Two small straps keep a satellite module in its tray on an FPV aircraft, in case the foam tape under it lets go. Each crosses the tray and is screwed to the top of its side walls at y = ±11.3 from the middle. The screws are 2 mm, with flat heads 3.4 mm across, and the tray is 26.8 mm wide.

The module's top is a ceramic antenna 17 mm wide, standing 0.7 mm above the walls once the foam tape, 15 mm square and 1 mm thick, is squeezed to 0.7. A solder pin near its centre rises another 0.4 mm and mustn't be touched. The strap should press lightly on the ceramic's edges, enough to squeeze the tape, and cover little of the antenna; metal over it would spoil reception. With a 5 g module in a 4 g turn, each strap holds about 0.1 N, besides the push of the squeezed tape. Make 300 a year.

Reception rules out metal, and the load doesn't need it. The tape pushes far harder than the turn: if its foam takes 60 kPa, 225 mm² give 13.5 N, or about 7 N a strap. That is 3.4 N at each edge of the ceramic, 2.8 mm from the screw: 9.5 N mm, or about 8 MPa where the strap is thinnest, 1.3 mm beside the ceramic. Printed PA12 bears over 40. I print a PA12 strip 4 mm wide and 1.6 thick, so the two straps together cover less than half of the ceramic.

Its underside is an arch: 0.7 mm above the walls at the ceramic's edges and 1.8 in the middle. The strap therefore bears on the edges only and passes 0.7 mm over the solder pin. Printing it on its edge runs every layer along the arch, so bending doesn't pull layers apart.

The feet lie flat on the walls and reach the tray's full 26.8 mm. Each has a 2.2 mm hole, and the arch begins just outside the 3.4 mm screw head so that the head seats flat. The outer corners are rounded by 1.2 mm.

The model, in CadQuery:

```python
"""GPS strap."""

import cadquery as cq

M2_CLEAR = 2.2
WAFER_HEAD_D = 3.4
TRAY_W = 26.8
TRAY_H = 7.2
TRAY_FLOOR = 1.2
GPS_W = 18.0
GPS_H = 6.0
GPS_FOAM_T = 0.7
GPS_Z = TRAY_FLOOR + GPS_FOAM_T
STRAP_SCREW_Y = 11.3
STRAP_W = 4.0
STRAP_T = 1.6
STRAP_RISE = 1.8

proud = GPS_Z + GPS_H - TRAY_H
foot = STRAP_SCREW_Y - WAFER_HEAD_D / 2 - 0.1

strap = (
    cq.Workplane("YZ")
    .moveTo(-GPS_W / 2 + 0.5, proud)
    .threePointArc((0, STRAP_RISE), (GPS_W / 2 - 0.5, proud))
    .lineTo(foot - 0.3, 0)
    .lineTo(TRAY_W / 2, 0)
    .lineTo(TRAY_W / 2, STRAP_T)
    .lineTo(foot, STRAP_T)
    .lineTo(foot - 0.7, proud + STRAP_T)
    .threePointArc((0, STRAP_RISE + STRAP_T), (0.7 - foot, proud + STRAP_T))
    .lineTo(-foot, STRAP_T)
    .lineTo(-TRAY_W / 2, STRAP_T)
    .lineTo(-TRAY_W / 2, 0)
    .lineTo(0.3 - foot, 0)
    .close()
    .extrude(STRAP_W / 2, both=True)
    .edges("|Z")
    .fillet(1.2)
    .copyWorkplane(cq.Workplane("XY", origin=(0, 0, STRAP_T)))
    .pushPoints([(0, STRAP_SCREW_Y), (0, -STRAP_SCREW_Y)])
    .hole(M2_CLEAR)
)

result = strap
```
